The hub joins a folding propeller to the outrunner motor in a survey drone's nose. Axial sizes in mm run forward from the plane on which both yoke and spinner seat.

- Motor: flat rotating face with four M3 threads, 5.5 deep, on an 18 circle. Its shaft, Ø6, stands 12 out of that face and isn't to carry torque.
- Yoke: 14 wide, 10 thick, bore Ø10, two Ø3.3 holes at ±10 across the axis. It comes off when blades are changed.
- Spinner: Ø30 rim, centred by a reamed Ø6 seat whose floor is at 25. Its M3 screw ends at 13. Inside there is room of Ø16 to 17.5, then Ø13 to 21.
- Peak torque 1.9 N·m, thrust 57 N, up to 9,600 rpm, so balance matters.
- 300 hubs a year.

Nearly every working surface is round and must run true, so the hub is turned from 6061-T6 bar. Its flange is then drilled on the mill.

The flange is 30 mm across and 12 mm thick. Four counterbored M3 screws clamp it to the motor's face and carry the torque, while a 6 mm bore, 13 mm deep, only centres it on the shaft. With a 12 mm screw, 5 mm of thread engages.

The yoke centres on a 9.97 mm pilot that ends 3 mm below the yoke's front, so a nut on the M8 stud clamps the yoke and not the pilot. Two 3 mm pins drive it, each with 1.9 N·m/20 mm = 95 N, or 13 MPa in shear. They stand opposite each other for balance.

The stud ends in a plain 5.97 mm nose that centres the spinner and stops 1 mm short of its seat's floor. An M3 thread, 14 mm deep, takes the spinner's screw.

The model, in CadQuery:

```python
"""Propeller hub. Bolted to the motor's rotating face, which is z = 0; the shaft only centres it. z points forward, and yoke and spinner seat at z = 12."""

import cadquery as cq

SIDES = (1, -1)  # both ways from the axis
LEAD_IN = 0.5  # chamfer of bores and spigots
M3_CLEAR = 3.4
CRUISE_MOTOR = (50, 52, 6, 12, 13, 5, 30, 4)
HUB_D = 30
HUB_T = 12
HUB_PILOT = 10
HUB_STUD = 8
HUB_LENGTH = 32
HUB_CIRCLE = 18
HUB_SINK = (6, 5)
YOKE_T = 10

HUB_HOLES = [(u * HUB_CIRCLE / 8 ** 0.5, v * HUB_CIRCLE / 8 ** 0.5) for u in SIDES for v in SIDES]
HUB_SHOULDER, HUB_BORE, HUB_PLAY = HUB_T + YOKE_T - 3, CRUISE_MOTOR[3] + 1, 0.03
DRIVE_PIN_X = 10
DRIVE_PIN_D = 3
DRIVE_PINS = [(s * DRIVE_PIN_X, 0) for s in SIDES]  # opposite each other, for the rotor's balance
STUD_NOSE_D, STUD_NOSE, HUB_TAPPED, M3_CORE = 6, 4, 14, 2.5  # the stud's plain nose centres the spinner
HUB_END = HUB_LENGTH + STUD_NOSE

r, pilot, stud, bore = HUB_D / 2, (HUB_PILOT - HUB_PLAY) / 2, HUB_STUD / 2, CRUISE_MOTOR[2] / 2
nose, core, tapped = (STUD_NOSE_D - HUB_PLAY) / 2, M3_CORE / 2, HUB_END - HUB_TAPPED

section = [
    (bore, LEAD_IN), (bore + LEAD_IN, 0),
    (r, 0), (r, HUB_T), (pilot, HUB_T),
    (pilot, HUB_SHOULDER - LEAD_IN), (pilot - LEAD_IN, HUB_SHOULDER),
    (stud, HUB_SHOULDER), (stud, HUB_LENGTH - LEAD_IN), (stud - LEAD_IN, HUB_LENGTH),
    (nose, HUB_LENGTH), (nose, HUB_END - LEAD_IN), (nose - LEAD_IN, HUB_END),  # M8 outside, M3 inside
    (1.5, HUB_END), (1.5, tapped), (core, tapped),
    (core, HUB_BORE + 0.6 * (bore - core)), (bore, HUB_BORE),
]

hub = (
    cq.Workplane("XZ")
    .polyline(section).close()
    .revolve(360, (0, 0, 0), (0, 1, 0))
    .copyWorkplane(cq.Workplane("XY", origin=(0, 0, HUB_T)))
    .pushPoints(HUB_HOLES)
    .cboreHole(M3_CLEAR, HUB_SINK[0], HUB_SINK[1])
    .copyWorkplane(cq.Workplane("XY", origin=(0, 0, HUB_T)))
    .pushPoints(DRIVE_PINS)
    .hole(DRIVE_PIN_D)
)

result = hub
```
